Core and coils of a transformer are lifted out hanging from the tank cover on four M16 rods. This part anchors one rod to the cover.

- It goes under a 6 mm steel cover plate, which must stay unpierced because it seals the tank.
- The rod screws in 24 mm from below. A thin M16 lock nut, 24 mm across flats, tightens against the lower face.
- An 8 mm thick rib, 30 mm high, is welded to the cover and ends against the part's side. A spanner must reach the lock nut below it.
- The lift totals 7.8 kN, cover included. Assume that only two of the four rods carry it: 3.9 kN each.
- The rod also earths the core, so the joint must conduct.
- Surroundings: nitrogen and oil vapour, up to about 100 °C.
- Quantity: 2,000 a year, four per transformer.

A blind anchor leaves the cover whole, so I weld on a round S235 boss, 32 mm in diameter and 35 mm high, drilled and parted from bar.

It is drilled 14 mm right through and tapped M16 after welding, so that the heat can't distort the thread. As the cover shuts the far end, the tap stops two pitches, 4 mm, short of it. That leaves 31 mm of thread: 24 for the rod and 7 spare.

The height also puts the lower face 5 mm below the rib. Inside its 1 mm chamfer that face is 30 mm wide, enough for the lock nut's 27.7 mm corners.

Strength is ample. The wall round the thread has 603 mm², so 3,900 / 603 = 6.5 MPa. The rod itself sees 3,900 / 157 = 25 MPa.

Thread and lower face stay free of paint, since the earth path runs through them.

CAD program (FreeCAD, mm):

```python
"""Hanger boss, drawn upside down: z = 0 is the face welded to the cover, and the rod enters at z = 35."""

import FreeCAD as App
import Part
from FreeCAD import Vector

COARSE = {4: 0.7, 5: 0.8, 6: 1, 8: 1.25, 10: 1.5, 12: 1.75, 16: 2, 20: 2.5}  # ISO 261
MOUTH_EDGE = 0.3
HANGER_BOSS_D = 32
HANGER_BOSS_H = 35


def turned(profile):
    """A body of revolution about z from its (r, z) half section."""
    points = [Vector(r, 0, z) for r, z in profile]
    face = Part.Face(Part.makePolygon(points + points[:1]))
    return face.revolve(Vector(0, 0, 0), Vector(0, 0, 1), 360)


def core_d(thread_d, pitch):
    return round(thread_d - pitch + 0.01, 1)


d = HANGER_BOSS_D
height = HANGER_BOSS_H
thread_d = 16
pitch = COARSE[thread_d]

r, bore, core = d / 2, thread_d / 2, core_d(thread_d, pitch) / 2
foot = [(bore, 2 * pitch), (core, 2 * pitch), (core, 0)]

result = turned([*foot, (r, 0), (r, height - 1), (r - 1, height), (bore + MOUTH_EDGE, height), (bore, height - MOUTH_EDGE)])
Part.show(result)
```
